An outdoor meter box needs a latch that keeps its loose-hung cover shut, turns by hand without tools and takes a wire seal or a 9.5 mm padlock shackle to stop it lifting. It lies on the cover's front face and pivots on a rivet with a 6.2 mm shoulder, whose head leaves 1.9 mm for the latch and a 12 mm wave washer, 0.5 mm thick when flat. Measured from the rivet's axis, a fixed level hasp 30 mm wide and 2.28 mm thick has its top 10.2 mm below, with a slot centred 46 mm to the right, 22 mm wide and 3.5 mm front to back, its front edge 2.0 mm ahead of the cover's face; the cover ends 17 mm below the axis, someone may yank the padlock down with 300 N, and we need 100,000 a year.

The latch has to drop through a fixed slot, stop there and carry a padlock. I stamp it from 1.21 mm stainless 304, which needs no paint to wear off at the pivot and leaves 0.8 mm to the slot's front edge.

The nose is curved about the pivot, between radii of 40 and 56 mm, so it stays inside the 22 mm slot as it swings. Above it the head is 28 mm wide, and its shoulders land on the hasp either side of the slot.

The 10 mm shackle hole starts 19 mm below the pivot, 2 mm under the cover's edge, so the shackle can pass behind. It leaves 3 mm of metal each side: 300 / (2 x 3 x 1.21) = 41 MPa under the yank.

The arm is 13 mm wide, enough to carry the whole wave washer. A tab bent forward at the top gives a finger something to lift.

The part in build123d (millimetres):

```python
"""Latch."""

from build123d import *

T = 1.52  # the box's 16 gauge sheet, on which the hasp lies; the latch's own sheet is LATCH_T
EDGE_BREAK = 0.2  # for painted sheet; not used on the latch
HASP_T = 2.28
HASP_TOP = T + HASP_T
LATCH_T = 1.21
HEAD_W = 28  # its shoulders land on the hasp
TAB_Z, TAB_YS, TAB_TIP, TAB_R = 26.5, (-10, 9.5), (-4.5, 13.5), 1.2  # pointed finger tab
PIVOT_Y, PIVOT_Z, ARM_W = -46, 14, 13
NOSE_R, NOSE_W, NOSE_ANGLE, SHACKLE_HOLE = 48, 16, 30, 10  # takes a seal or a 9.5 mm shackle
PIVOT_HOLE = 6.4
TAB_LINE = [(0, LATCH_T / 2), *[(TAB_Z - PIVOT_Z - LATCH_T / 2, z) for z in (LATCH_T / 2, 3 * LATCH_T)]]


def folded(plane, line, start, end, t=T, r=T, brushed=False):
    """Sheet bent along a middle line in the plane, from start to end along the plane's normal."""
    with BuildPart() as sheet:
        with BuildSketch(plane.offset(start)):
            with BuildLine():
                FilletPolyline(*line, radius=r + t / 2)
            trace(line_width=t)
        extrude(amount=end - start, dir=plane.z_dir)
        if brushed:
            cuts = [sheet.faces().sort_by(Axis(plane.origin, plane.z_dir))[i] for i in (0, -1)]
            cuts += [sheet.faces().sort_by(lambda f: (f.center() - plane.from_local_coords((*line[i], (start + end) / 2))).length)[0] for i in (0, -1)]
            chamfer(ShapeList(cuts).edges().filter_by(lambda e: abs(e.length - t) > 0.01), EDGE_BREAK)
    return sheet.part


def latch_plate():
    """The latch's flat face about its pivot: arm, head with stop shoulders, and curved nose."""
    with BuildSketch() as plate:
        SlotCenterPoint((-PIVOT_Y / 2, 0), (0, 0), ARM_W)
        with Locations((-PIVOT_Y, HASP_TOP - PIVOT_Z)):
            Rectangle(HEAD_W, TAB_Z - HASP_TOP - 2 * LATCH_T, align=(Align.CENTER, Align.MIN))
        fillet(plate.vertices().filter_by(lambda v: v.X > ARM_W), T)
        with BuildLine(mode=Mode.PRIVATE):
            swing = CenterArc((0, 0), NOSE_R, -NOSE_ANGLE, NOSE_ANGLE / 2)
        SlotArc(swing, NOSE_W)
        with Locations(swing @ 0):
            Circle(SHACKLE_HOLE / 2, mode=Mode.SUBTRACT)
        Circle(PIVOT_HOLE / 2, mode=Mode.SUBTRACT)
    return plate.sketch


def finger_tab():
    with BuildSketch() as tab:
        Polygon(*[(y, TAB_LINE[-1][1]) for y in TAB_YS], TAB_TIP, align=None)
        fillet(tab.vertices().sort_by(Axis.Y)[-1], TAB_R)
    return tab.sketch


with BuildPart() as latch:
    extrude(latch_plate(), amount=LATCH_T)
    add(folded(Plane.YZ, TAB_LINE, *[y - PIVOT_Y for y in TAB_YS], LATCH_T, LATCH_T))
    extrude(Pos(-PIVOT_Y, TAB_Z - PIVOT_Z) * (Plane.XZ * finger_tab()), amount=LATCH_T)

result = latch.part
```
